- This half of a toy robot's right foot holds the two steel pins on which the toy's weight rests.
- Datum: the floor under the seam; s inward to the other foot, y back, z up.
- Pins: 2.5 x 8 mm, from s 1.1 to 9.1, at (y, z) = (±6.5, 27). They must stay put during assembly and carry 35 N each.
- Stays, 1 mm thick at s 4.6 to 5.6 with 4.8 mm eyes, leave through the top at z 31.5 and swing 10.5° each way.
- Gear case ears: s -1.5 to 1.5, holes at (-14.2, 26) and (27.3, 25.1). Piloted posts of the outer half stand right behind them, from s -1.5.
- Gear case body: reaches s 11.3 round the motor (y -29.4 to -1.9, z 4.2 to 21.8, but open below z 7.4 behind the toe roller) and s 8 round the gears (y -3 to 18, z 3.3 to 22.9, with rounds of 18 mm about (15.8, 18.9) and 19 mm about the axle).
- The outer half's toe post, 4.6 mm, crosses the seam by 0.8 mm at (-40.2, 6.2).
- The outer half's bosses for the pins' other ends, 5.2 mm, cross the seam to s 4.5; their ribs, z 23.4 to 30.8, cross it to s 4.
- Wheel: 22.4 mm over its tyre, s 8.3 to 12.8 (the tyre from 9.2), axle at (21, 11). Toe roller: 7.5 x 5 mm on a 2 x 12 mm pin at (-32, 3.75).
- Ankle pin: 5 mm, z 23, sliding 0.16 mm upright.
- 200,000 a year, screwed by hand.

Pins that are pressed in here let the stays be hung on them while the foot lies open. Each seat is 2.47 mm, 0.03 under the pin, which strains the plastic by about 1%. A cone at the mouth starts the pin straight, and about 2.4 mm of seat grips it. The bosses end at s 5.7, 0.1 mm from the stays, and stand on bulkheads between sole and roof. The top is open for 19 mm of length and 5.8 mm of depth, so the stays can swing.

All screws enter from this side, where the other foot hides them. Two 2.3 x 10 screws pass the gear case's ears and still find 5.4 mm of the outer half's posts. The rear screw's 7 mm tube passes the tyre with about 0.6 mm to spare.

I mould the half in ABS, 1.4 mm thick. An upright slot, 5.4 mm high, lets the ankle pin slide without taking weight.

CAD program (FreeCAD, mm):

```python
"""Right foot inner."""

import math
import FreeCAD as App
import Part
from FreeCAD import Vector

LIMB_WALL = 1.4
RIB = 1.2
SKIN_DRAFT, RIB_DRAFT = 2, 0.6
SHUT_DRAFT = 4  # where the halves of a mould shut on each other along its pull
PLAY = 0.1
POST_D = 4.6
PILOT_D = 1.85
CLEAR_D = 2.5
WELL_D, TUBE_D, WELL_FLOOR, SPIGOT = 4.8, 7, 1.6, 0.8  # a screw sits in a well, whose foot takes the post of the other half
PIN_PRESS = 0.03
ANKLE_Z = 23
ROD_Z, ROD_D = 66, 2.5
ROD_YS = (-6.5, 6.5)
RUN = 0.2  # play of a moulded pivot
STAY_X = 5.1
STAY_L = 39
STAY_T = 1
STAY_PIN_L = 8
STAY_CORED = 12  # how far from the seam the pins' bosses are cored
STAY_PIN_Z = ROD_Z - STAY_L
STAY_BOSS = 5.2
ANKLE_PIN = 5
ANKLE_FACE = 19
ANKLE_FLOAT = 0.2  # the pins slide 0.16 in the foot, as the stays are shorter than the leg
FOOT = tuple((y0, z, y1, z, half, full, 0.86, 0.55) for z, y0, y1, half, full in (
    (-1, -44.2, 36.4, 19.7, 0.82), (5, -44.4, 36.9, 19.9, 0.82), (11, -44.3, 37.2, 19.9, 0.82), (16, -43, 36.8, 19.2, 0.78), (21, -39, 35.5, 17.5, 0.67),
    (26, -29, 33.2, 15.3, 0.64), (33.5, -22, 26.5, 11.2, 0.66)))
SOLE = tuple((y0, z, y1, z, half, 0.82, 0.86, 0.55) for z, y0, y1, half in ((-2, -38.4, 33.4, 14.4), (35, -66, 53, 42)))  # the bevel under the band
SOLE_Z, FOOT_TOP = 1.3, 31.5
UPPER = [(-60, 5.6, 0), (-36, SOLE_Z, 0), (60, SOLE_Z, 0), (60, FOOT_TOP, 0), (-19.6, FOOT_TOP, 0), (-20.8, 18.4, 4), (-32, 14.4, 20), (-60, 10.4, 0)]  # the sole turns up at the toe; the band's ledge rises round the toe into the instep
TOE, TOE_AT = (17.7, 19.6, 12.2), (-22.8, 13.5)  # the dome's half axes, and its middle
TOE_SCREW, TOE_WAY, SCOOP_X = (-40.2, 6.2, -SPIGOT), (-8, -6), 3.2  # its well opens this way into a scoop, which starts so far from the seam
FOOT_STUD, STUD_RISE = (-8, 7.8, 3.6), 0.5
CASE_EARS, EAR_T = [(-14.2, 26), (27.3, 25.1)], 1.5  # the rear screw's tube stands clear of the stretched tyre
ROLLER_Y, ROLLER_D, ROLLER_W = -32, 7.5, 5
LEG_WAY = (9.6, 5.8)  # half length and reach of the opening in the foot's top, for the stays
WHEEL_D = 22
WHEEL_W = 4.5
WHEEL_X = 8.3
AXLE_D = 2
ROLLER_PIN_L = 12
AXLE_AT = (21, WHEEL_D / 2)
X, Z = Vector(1, 0, 0), Vector(0, 0, 1)


def tan(degrees):
    return math.tan(math.radians(degrees))


def at(u, v, w=0):
    """Outlines are drawn in u (along y) and v (up); w runs outward from the seam, along x."""
    return Vector(w, u, v)


def oblong(u0, u1, v0, v1, radius=0):
    return [(u0, v0, radius), (u1, v0, radius), (u1, v1, radius), (u0, v1, radius)]


def contour(points, w, grow=0):
    """A closed outline, offset by grow: corners (u, v, radius) joined by lines."""
    spots = [Vector(p[0], p[1], 0) for p in points]
    near = list(zip(spots[-1:] + spots[:-1], spots, spots[1:] + spots[:1]))
    hand = math.copysign(1, sum(b.cross(c).z for _, b, c in near))
    corners = []
    for (a, b, c), (_, _, radius) in zip(near, points):
        into, out = (b - a).normalize(), (c - b).normalize()
        tip = b + (into + out).cross(Z) * (hand * grow / (1 + into.dot(out)))
        turn = math.atan2(into.cross(out).z, into.dot(out))
        if radius:
            radius = max(radius + grow * math.copysign(1, turn * hand), 0.2)
            leg, bulge = radius * abs(math.tan(turn / 2)), radius * (1 / math.cos(turn / 2) - 1)
            corner = [tip - into * leg, tip + (out - into).normalize() * bulge, tip + out * leg]
        else:
            corner = [tip]
        corners.append([at(p.x, p.y, w) for p in corner])
    edges = []
    for corner, following in zip(corners, corners[1:] + corners[:1]):
        if len(corner) == 3:
            edges.append(Part.Arc(*corner).toShape())
        edges.append(Part.LineSegment(corner[-1], following[0]).toShape())
    return Part.Wire(edges)


def prism(points, w0, w1, grow=0, draft=0):
    """The outline at w0 carried to w1; with a draft it narrows on the way (widens, if negative)."""
    return Part.makeLoft([contour(points, w0, grow), contour(points, w1, grow - abs(w1 - w0) * tan(draft))], True, True)


def rib(u0, u1, v0, v1, w0, w1):
    """A rib with its tip at w0, drafted toward its root at w1."""
    return prism(oblong(u0, u1, v0, v1), w0, w1, draft=-RIB_DRAFT)


def pocket(points, w0, w1, play=PLAY, draft=RIB_DRAFT):
    """A drafted pocket, open at w0, that leaves this play round the outline at its floor w1."""
    return prism(points, w0, w1, play + abs(w1 - w0) * tan(draft), draft)


def peg(u, v, d, w0, w1, draft=0, seam=(0.8, 0.6)):
    """A round of diameter d at w0 that runs to w1; with a draft it narrows on the way (widens, if negative)."""
    length = abs(w1 - w0)
    if draft:
        shape = Part.makeCone(d / 2, d / 2 - length * tan(draft), length)
    else:
        shape = Part.makeCylinder(d / 2, length)
    axis, start = X * math.copysign(1, w1 - w0), at(*seam).normalize()
    shape.Placement = App.Placement(at(u, v, w0), App.Rotation(start, axis.cross(start), axis, "ZXY"))
    return shape


def blend(rows):
    """A curve from 0 to 1 through rows of numbers that never overshoots them."""
    steps = [max(math.dist(a[:2], b[:2]), math.dist(a[2:4], b[2:4]), abs(a[4] - b[4])) for a, b in zip(rows, rows[1:])]
    rates = [[(q - p) / h for p, q in zip(a, b)] for a, b, h in zip(rows, rows[1:], steps)]
    slopes = [[2 * p * q / (p + q) if p * q > 0 else 0 for p, q in zip(a, b)] for a, b in zip(rates, rates[1:])]
    slopes = [rates[0], *slopes, rates[-1]]

    def row(share):
        s, k = share * sum(steps), 0
        while k < len(steps) - 1 and s > steps[k]:
            s, k = s - steps[k], k + 1
        t, h = s / steps[k], steps[k]
        return [(1 + 2 * t) * (1 - t) ** 2 * a + t * (1 - t) ** 2 * h * p + t * t * (3 - 2 * t) * b + t * t * (t - 1) * h * q for a, b, p, q in zip(rows[k], rows[k + 1], slopes[k], slopes[k + 1])]
    return row


def arches(sections, count):
    """Points and outward normals of a smooth body's arches. A section (u0, v0, u1, v1, depth, fullness, fullness, crest) arches from rim to rim; a fullness of 0.55 is an ellipse, 0.9 nearly square."""
    row = blend(sections)

    def spot(share, turn):
        u0, v0, u1, v1, depth, full0, full1, crest = row(share)
        start, end = Vector(u0, v0, 0), Vector(u1, v1, 0)
        rim, full, t = (start, full0, turn) if turn <= 1 else (end, full1, 2 - turn)
        run = start + (end - start) * crest - rim
        lean = Vector(run).normalize()
        handles = (rim, rim + lean * (full * depth * tan(SKIN_DRAFT)) + Z * (full * depth), rim + run * (1 - full) + Z * depth, rim + run + Z * depth)
        return sum((p * f for p, f in zip(handles, ((1 - t) ** 3, 3 * t * (1 - t) ** 2, 3 * t * t * (1 - t), t ** 3))), Vector())

    def normal(share, turn):
        return (spot(share + 0.002, turn) - spot(share - 0.002, turn)).cross(spot(share, turn + 0.002) - spot(share, turn - 0.002)).normalize()

    hand = math.copysign(1, normal(0.5, 1).z)
    return [[(spot(i / (count - 1), k / 6), normal(i / (count - 1), k / 6) * hand) for k in range(-1, 14)] for i in range(count)]


def pod(sections, grow=0, count=16):
    """Half of a smooth body, offset by grow."""
    wires = []
    for i, arch in enumerate(arches(sections, count)):
        points = [spot + normal * grow for spot, normal in arch]
        if i in (0, count - 1):
            square = (arch[-2][0] - arch[1][0]).cross(Z).normalize()
            level = sum(p.dot(square) for p in points) / len(points)
            points = [p + square * (level - p.dot(square)) for p in points]
        points = [at(p.x, p.y, p.z) for p in points]
        curve = Part.BSplineCurve()
        curve.interpolate(Points=points, Parameters=[float(k) for k in range(len(points))])
        wires.append(Part.Wire([curve.toShape(), Part.LineSegment(points[-1], points[0]).toShape()]))
    body = Part.makeLoft(wires, True, False, False, 8)
    return body.common(Part.makeBox(300, 600, 600, Vector(0, -300, -300)))


def strut(a, b, width):
    """The outline of a bar from a to b."""
    a, b = Vector(a[0], a[1], 0), Vector(b[0], b[1], 0)
    out = (b - a).normalize().cross(Z) * (width / 2)
    return [(p.x, p.y, 0) for p in (a + out, b + out, b - out, a - out)]


def tube(u, v, w, spigot=SPIGOT, seam=(0.8, 0.6)):
    """The tube that meets a screw's post from the other half."""
    return peg(u, v, TUBE_D, -w - spigot, 40, -RIB_DRAFT, seam)


def bore_wells(screws, spigot=SPIGOT):
    """The well for each screw's head, the hole for its shank and the socket for the post."""
    wells = [peg(u, v, WELL_D, WELL_FLOOR - w, 40, -RIB_DRAFT) for u, v, w in screws]
    holes = [peg(u, v, CLEAR_D, -w - 0.5, 3 - w) for u, v, w in screws]
    sockets = [peg(u, v, POST_D + RUN, -w, -w - SPIGOT - 0.01) for u, v, w in screws if spigot]
    return wells + holes + sockets


def toe(grow=0):
    """The dome that stands inside the band."""
    half = Part.makeSphere(1, Vector(0, 0, 0), Z, 0, 90, 360)
    x, y, z = (axis + grow for axis in TOE)
    dome = half.transformGeometry(App.Matrix(
        0, 0, x, 0,
        y, 0, 0, TOE_AT[0],
        0, z, 0, TOE_AT[1],
        0, 0, 0, 1))
    return dome.cut(Part.makeBox(600, 600, 300, Vector(-300, -300, SOLE_Z + 7 - 300)))


def foot_skin(grow=0):
    band = pod(FOOT, grow).common(pod(SOLE, grow, 4)).common(prism(UPPER, 0, 24, grow, 1))
    return band.fuse(toe(grow)).removeSplitter()


def foot_screws():
    """At the gear case's two ears, which the halves clamp between them."""
    return [(u, v, -EAR_T) for u, v in CASE_EARS]


def foot_ways():
    """The openings along the seam: for the wheels, the roller, and the stays."""
    half, reach = LEG_WAY
    wheel = peg(*AXLE_AT, WHEEL_D + 1.3, WHEEL_X + WHEEL_W + 0.6, -1, -SHUT_DRAFT)
    return [wheel.cut(Part.makeBox(600, 600, 300, Vector(-300, -300, 5))),
            peg(ROLLER_Y, ROLLER_D / 2, ROLLER_D + 1, -1, ROLLER_W / 2 + RUN),
            pocket(oblong(-half, half, FOOT_TOP - 1.8, 35, 0.5), -1, reach, 0, SHUT_DRAFT)]


def ankle_bore():
    """A short upright slot: it guides the leg's shell, and leaves the weight to the stays."""
    r = ANKLE_PIN / 2
    return prism(oblong(-r, r, ANKLE_Z - r - ANKLE_FLOAT, ANKLE_Z + r + ANKLE_FLOAT, r - 0.05), 12.2, 24, draft=-RIB_DRAFT)


def stay_bosses():
    """For the stays' pins, on bulkheads from the sole to the roof."""
    face = STAY_X + STAY_T / 2 + PLAY
    bosses = [peg(y, STAY_PIN_Z, STAY_BOSS, face, 24, -1, seam=(0, 1)) for y in ROD_YS]
    spans = ((STAY_BOSS - 2, (STAY_PIN_Z, FOOT_TOP - 0.7), face + 0.5), (RIB, (STAY_PIN_Z - 3.6, STAY_PIN_Z - 1), face + 0.5), (RIB, (0, STAY_PIN_Z - 1.5), 11.8))
    walls = [rib(y - thick / 2, y + thick / 2, *span, reach, 24) for y in ROD_YS for thick, span, reach in spans]
    return bosses + walls


def stay_seats():
    """Each pin is pressed into this half; a lead-in at the mouth, and a cored hole behind the seat."""
    mouth, floor = STAY_X + STAY_T / 2, STAY_X + STAY_PIN_L / 2
    steps = ((ROD_D + 1, mouth, mouth + 1, 30), (ROD_D - PIN_PRESS, mouth, floor), (PILOT_D, mouth, STAY_CORED, 1.2))
    return [peg(y, STAY_PIN_Z, *step) for y in ROD_YS for step in steps]


def toe_way(width):
    """From the toe screw out through the bevel: the outline of the well's scoop."""
    return strut(TOE_SCREW, (TOE_SCREW[0] + TOE_WAY[0], TOE_SCREW[1] + TOE_WAY[1]), width)


def toe_scoop():
    return prism(toe_way(WELL_D - 0.6), SCOOP_X, 24, draft=-RIB_DRAFT)


def make_right_foot_inner():
    u, v, d = FOOT_STUD
    stud = pod(FOOT, STUD_RISE).common(peg(u, v, d, -1, 32))
    half = foot_skin().fuse([stud, peg(0, ANKLE_Z, ANKLE_PIN + 3.4, 14, ANKLE_FACE, 1)])

    # the ribs and bosses that stand in the room
    front, rear = foot_screws()
    standing = [
        peg(0, ANKLE_Z, ANKLE_PIN + 2.9, 12.3, 24, -1),
        peg(ROLLER_Y, ROLLER_D / 2, 3.9, ROLLER_W / 2 + RUN, 24, -1, seam=(0, -1)),
        *stay_bosses(),
        tube(*TOE_SCREW, seam=TOE_WAY),
        tube(*front, spigot=0, seam=(0, 1)),
        tube(*rear, spigot=0),
        rib(CASE_EARS[0][0] - 2.2, CASE_EARS[0][0] + 2.2, CASE_EARS[0][1] + 2.6, FOOT_TOP, EAR_T, 24),
    ]
    half = half.cut(foot_skin(-LIMB_WALL).cut(standing))

    roller_pin = peg(ROLLER_Y, ROLLER_D / 2, AXLE_D + 0.02, ROLLER_PIN_L / 2 + PLAY, 0, -RIB_DRAFT)
    half = half.cut([*foot_ways(), roller_pin, ankle_bore(), *stay_seats()])
    half = half.cut(bore_wells([TOE_SCREW]))
    half = half.cut(toe_scoop())
    half = half.cut(bore_wells(foot_screws(), spigot=0))
    return half.removeSplitter()


result = make_right_foot_inner()
Part.show(result)
```
